In a robot vacuum, air leaves the dirt bin low down, runs through a floor duct and rises into a blower. This part roofs the duct and carries the blower. x is forward and y left of the robot's centre; heights are from the floor.

- Duct walls end at height 32, where draft on both faces has thinned them from 2.2 mm to 1.8. Outer corners at their foot: (-85, ±41), (-104, ±41), (-137, ±14).
- Bosses for 2.9 mm screws: (-93, ±46.5), (-125, ±31).
- Blower: 26 mm inlet at x -119, face at height 37. Three rubber bushes stand 34 mm from its axis at 55, -55 and 135 degrees from forward, undersides at 42. It weighs 100 g and runs at 15,000 rpm.
- Bin bay's rear wall: x -84 at height 14, leaning back 1 degree, with a gap 76.8 mm wide up to height 54. The bin's foam gasket presses there from 14.5 to 38.5; air needs the gap only below 32.
- 100,000 a year.

Roof, blower mount and the missing piece of bay wall are one ABS moulding, so there are fewer joints to leak.

The 2 mm plate lies on the duct walls. A rib 2 mm deep stands 0.3 mm inside them, guides the plate on and lengthens the leak path. The four screws, with 0.15 mm of play all round in their 3.2 mm holes, place the plate. The inlet hole is 27 mm. Between plate and blower 3 mm remains, enough for a soft foam ring that seals without passing on vibration.

Three bosses rise 8 mm to the rubber bushes. The rear one stands at x -143, beyond the duct, so the plate runs back to -148.

At the front an upright plate, 76 mm wide, fills the gap from height 32 to 54. It leans 1 degree like the bay wall. The gasket's upper edge therefore presses on an even face; without the plate it would hang in the open gap and leak.

CAD program (OpenSCAD, mm):

```openscad
// Duct cover.

$fn = 96;
eps = 0.01;

SIDES = [1, -1];  // left, right
DRAFT = 0.6;
WALL = 2.0;
PILOT = 2.3;
CLEAR = 3.2;
BOSS = 6.4;
FLOOR = 14.0;
BIN_X = -57.8;
BIN_DRAFT = 1.0;
BAY_L = 52.4;
BAY_TOP = 54.0;
FAN_X = -119.0;
FAN_Z = 37.0;
FAN_INLET = 26.0;
DUCT_TOP = 32.0;
FAN_LUG_R = 34.0;
FAN_LUGS = [55, -55, 135];
DUCT = [[-85, 41], [-104, 41], [-137, 14], [-137, -14], [-104, -41], [-85, -41]];
DUCT_SCREWS = [for (p = [[-93, 46.5], [-125, 31]], s = SIDES) [p.x, s * p.y]];
MOUTH_W = 76.0;

bay_rear = BIN_X - BAY_L / 2;
top = DUCT_TOP + WALL;
lip = 2;
lug_top = FAN_Z + 5;
lugs = [for (a = FAN_LUGS) [FAN_X + FAN_LUG_R * cos(a), FAN_LUG_R * sin(a)]];

function lean(height, angle = DRAFT) = height * tan(angle);
function face(z) = bay_rear - lean(z - FLOOR, BIN_DRAFT);
function mouth_y(z) = MOUTH_W / 2 - lean(z - DUCT_TOP);

module plate() {
    translate([0, 0, DUCT_TOP])
        linear_extrude(WALL)
            offset(r = 2) offset(delta = -2)
                polygon([
                    [bay_rear - 2.8, 52], [-100, 52], [-148, 27],
                    [-148, -27], [-100, -52], [bay_rear - 2.8, -52]
                ]);
}

// A thin layer of the duct's outline, set in by inset and cut off at x = end
module duct_layer(z, inset, end = 0) {
    translate([0, 0, z])
        linear_extrude(eps)
            intersection() {
                offset(delta = -inset) polygon(DUCT);
                translate([-140, -50]) square([end + 140, 100]);
            }
}

// Lip that locates the cover inside the duct, open toward the bay
module duct_lip() {
    difference() {
        hull() {
            duct_layer(DUCT_TOP, 2.3, bay_rear - 5);
            duct_layer(DUCT_TOP - lip, 2.3 + lean(lip), bay_rear - 5 - lean(lip));
        }
        hull() {
            duct_layer(DUCT_TOP + eps, 3.4);
            duct_layer(DUCT_TOP - lip - eps, 3.4 - lean(lip));
        }
    }
}

// Plate that closes the bay's rear wall above the mouth
module rear_wall() {
    z0 = DUCT_TOP - 1;
    z1 = BAY_TOP + 1;
    intersection() {
        rotate([90, 0, 0])
            linear_extrude(100, center = true)
                polygon([
                    [face(DUCT_TOP), DUCT_TOP],
                    [face(BAY_TOP), BAY_TOP],
                    [face(BAY_TOP) - 1.5, BAY_TOP],
                    [bay_rear - 2.45, top],
                    [bay_rear - 4, top],
                    [bay_rear - 4, DUCT_TOP]
                ]);
        translate([-100, 0, 0])
            rotate([90, 0, 90])
                linear_extrude(30)
                    polygon([
                        [-mouth_y(z0), z0], [mouth_y(z0), z0],
                        [mouth_y(z1), z1], [-mouth_y(z1), z1]
                    ]);
    }
}

module lug_boss() {
    translate([0, 0, top - eps])
        cylinder(h = lug_top - top + eps, r1 = BOSS / 2, r2 = BOSS / 2 - lean(lug_top - top));
}

// Tapered hole for a thread-forming screw
module pilot() {
    end = top - 0.4;
    r = (PILOT + 0.1) / 2;
    translate([0, 0, end])
        cylinder(h = lug_top - end + eps, r1 = r - lean(lug_top - end), r2 = r + lean(eps));
}

module bore(d) {
    translate([0, 0, DUCT_TOP - eps])
        cylinder(h = WALL + 2 * eps, d = d);
}

difference() {
    union() {
        plate();
        duct_lip();
        rear_wall();
        for (p = lugs) translate(p) lug_boss();
    }
    for (p = lugs) translate(p) pilot();
    translate([FAN_X, 0]) bore(FAN_INLET + 1);
    for (p = DUCT_SCREWS) translate(p) bore(CLEAR);
}
```
